- What it does: the gripping side of a combat robot's left claw. It presses on the opponent and closes one side of a welded box.
- Datum: the claw's root end, x along the wall, z up from mid-height. The wall is to run from x = 0 to 334.
- The skins above and below leave a free height of 182 mm at the root, falling evenly to 62.6 mm at the far end.
- The lower skin, 3 mm thick, has two notches for placing the wall, 16.8 mm long, centred at x = 67 and 267.
- Two 3 mm ribs stand behind the wall at about x = 80 and 176.
- Clamping force: up to 23 kN at the root, 13 kN near the first rib and 5.5 kN at the far end, often on a sharp edge.
- Sparks, saws and grit. One is made a year.

Opponents' edges bear straight on this wall, so hardness and bending strength between the ribs count most. Wear steel of 450 HB resists the cutting. At 4 mm the plate carries (4/3)² = 1.8 times the bending moment of a 3 mm one at the same stress.

The outline is a plain taper, 182 mm high at the root and 62.6 mm at the far end, so that it stands between both skins. Two 16 mm tabs on the lower edge drop into the skin's notches. They place the wall for welding, which saves a jig for a single robot. Their root-side corners enter the notches by less than 0.2 mm, so they hold the wall sideways and towards the far end only; towards the root, push it against the end of the box's next wall before tacking. They are cut so that nothing stands proud of the skin's sloping outer face.

Laser cutting makes outline, tabs and holes in one pass. Two 12 mm holes lie at x = 130, between the ribs, each about 14 mm from its edge. Two 5 mm holes lie nearer the root. Paint follows after welding.

The model, in OpenSCAD:

```openscad
// Left claw inner wall, drawn flat.
//
// x runs along it from the root end, y is up from mid-height (the brief's z), and z runs from the gripping face into the claw.

$fn = 96;

ROOT_IN = [265, -130];  // the claw's faces slope from the fold between these
ROOT_OUT = [420, -35];
KNEE_IN = [339, -456];
DEPTH = 190;
CLAW_SLOPE = 10.8;
PLATE = 4;  // top and bottom plates
SKIN = 3;  // claw faces and outer walls
GRIP_WALL = 4;  // walls that grip
TOP = DEPTH / 2;
ROOM = DEPTH / 2 - PLATE;
TAB = 16;
TAB_AT = [0.2, 0.8];
TAB_SHORT = 0.5;
SMALL_D = 5;
GRIP_HOLE_D = 12;
GRIP_HOLES = [for (z = [-48, 48]) [130, z]];  // in the claws' inner walls
GRIP_SMALL_HOLES = [[53, 50], [48, -60]];

function polar(r, angle, about = [0, 0]) = about + r * [cos(angle), sin(angle)];

function bearing_of(p, q) = atan2(q[1] - p[1], q[0] - p[0]);

FOLD = bearing_of(ROOT_IN, ROOT_OUT);

// A point of the plan on the sloping claw face: along the fold, and up the slope.
function on_claw(p) =
    let (flat = polar(norm(p - ROOT_IN), bearing_of(ROOT_IN, p) - FOLD))
    [flat[0], flat[1] / cos(CLAW_SLOPE)];

function claw_top(p) = TOP + on_claw(p)[1] * sin(CLAW_SLOPE);

// Half the height that is free between the claw faces at all of these points.
function claw_room(points) =
    min(ROOM, min([for (p = points) claw_top(p) - SKIN / cos(CLAW_SLOPE)]));

CLAW_INNER_WALL = [ROOT_IN, KNEE_IN, GRIP_WALL];

function tab_middles(run) = [for (share = TAB_AT) share * norm(run[1] - run[0])];

// The corners in the plan of a wall's tab.
function tab_plan(run, middle) =
    let (along = bearing_of(run[0], run[1]))
    [for (u = [-TAB / 2, TAB / 2], v = [0, run[2]])
        polar(v, along + 90, polar(middle + u, along, run[0]))];

// A wall as high as the room between the plates or claw faces over it, with tabs on its lower edge; holes as [diameter, centres].
module wall_plate(run, holes) {
    p = run[0];
    q = run[1];
    thickness = run[2];
    length = norm(q - p);
    inward = bearing_of(p, q) + 90;
    start = claw_room([p, polar(thickness, inward, p)]);
    end = claw_room([q, polar(thickness, inward, q)]);

    linear_extrude(height = thickness)
        difference() {
            union() {
                polygon([[0, -start], [length, -end], [length, end], [0, start]]);
                for (middle = tab_middles(run)) {
                    reach = min(TOP - TAB_SHORT, min([for (c = tab_plan(run, middle)) claw_top(c)]));
                    translate([middle - TAB / 2, -reach])
                        square([TAB, reach]);
                }
            }
            for (hole = holes, centre = hole[1])
                translate(centre)
                    circle(d = hole[0]);
        }
}

wall_plate(CLAW_INNER_WALL, [[GRIP_HOLE_D, GRIP_HOLES], [SMALL_D, GRIP_SMALL_HOLES]]);
```
